A sealed plastic housing, 60 x 100 mm, holds a 3 W camera on the mast of an orchard carrier. Plastic won't let that heat out, so the housing needs a floor that passes it to the mast. That floor is your part, four a year. Datum is its centre, y along the mast. On one side it lies on an aluminium rail, 45 mm wide with a slot down its middle; M6 screws go through housing and floor into slot nuts at y = ±32. On the other side the housing is bonded on, and its outline should match. The camera's metal bracket stands on the floor too, through a window in the housing. It has a 5 mm foot and two M4 x 10 screws at x = 9, y = ±18.5. These must not touch the rail. Rain and sun.

Heat decides the material: aluminium, 5052 sheet, left bare. Paint or anodising would put a layer into both joints, at the bracket and at the rail. I estimate about 4 K/W from camera to mast, so 3 W should warm the camera by some 12 K; that is still to be tested.

The outline follows the housing, 60 x 100 mm with 5 mm corners, and gives the sealant a full face to bond to.

The bracket's screws set the thickness. An M4 x 10 through a 5 mm foot enters 5 mm, so a 6 mm plate holds all of it and keeps its tip 1 mm clear of the rail. The threads are tapped straight into the plate, with no nuts underneath to lift it off the mast.

Two 6.6 mm holes at y = ±32 pass the mounting screws. They are laser cut with the outline; the M4 holes are drilled and tapped afterwards.

CAD program (CadQuery, mm):

```python
"""Camera base."""

import cadquery as cq

SIDES = (-1, 1)
CLEAR = {3: 3.4, 4: 4.5, 5: 5.5, 6: 6.6, 8: 9, 20: 21}  # clearance holes, ISO 273
box_w = 60
box_h = 100
box_r = 5
box_base_t = 6
box_screws = 64
camera_w = 29
bracket_t = 5
bracket_screws = 37
bracket_screw_at = 10.5
bracket_x = camera_w / 2 + bracket_t


def bracket_holes():
    """Where the bracket's screws stand in the camera's base."""
    return [(bracket_x - bracket_screw_at, side * bracket_screws / 2) for side in SIDES]


base = (
    cq.Workplane("XY")
    .rect(box_w, box_h)
    .extrude(box_base_t)
    .edges("|Z")
    .fillet(box_r)
    .faces(">Z")
    .workplane(origin=(0, 0, box_base_t))
    .pushPoints([(0, side * box_screws / 2) for side in SIDES])
    .hole(CLEAR[6])
    .faces(">Z")
    .workplane(origin=(0, 0, box_base_t))
    .pushPoints(bracket_holes())
    .hole(4)
)

result = base
```
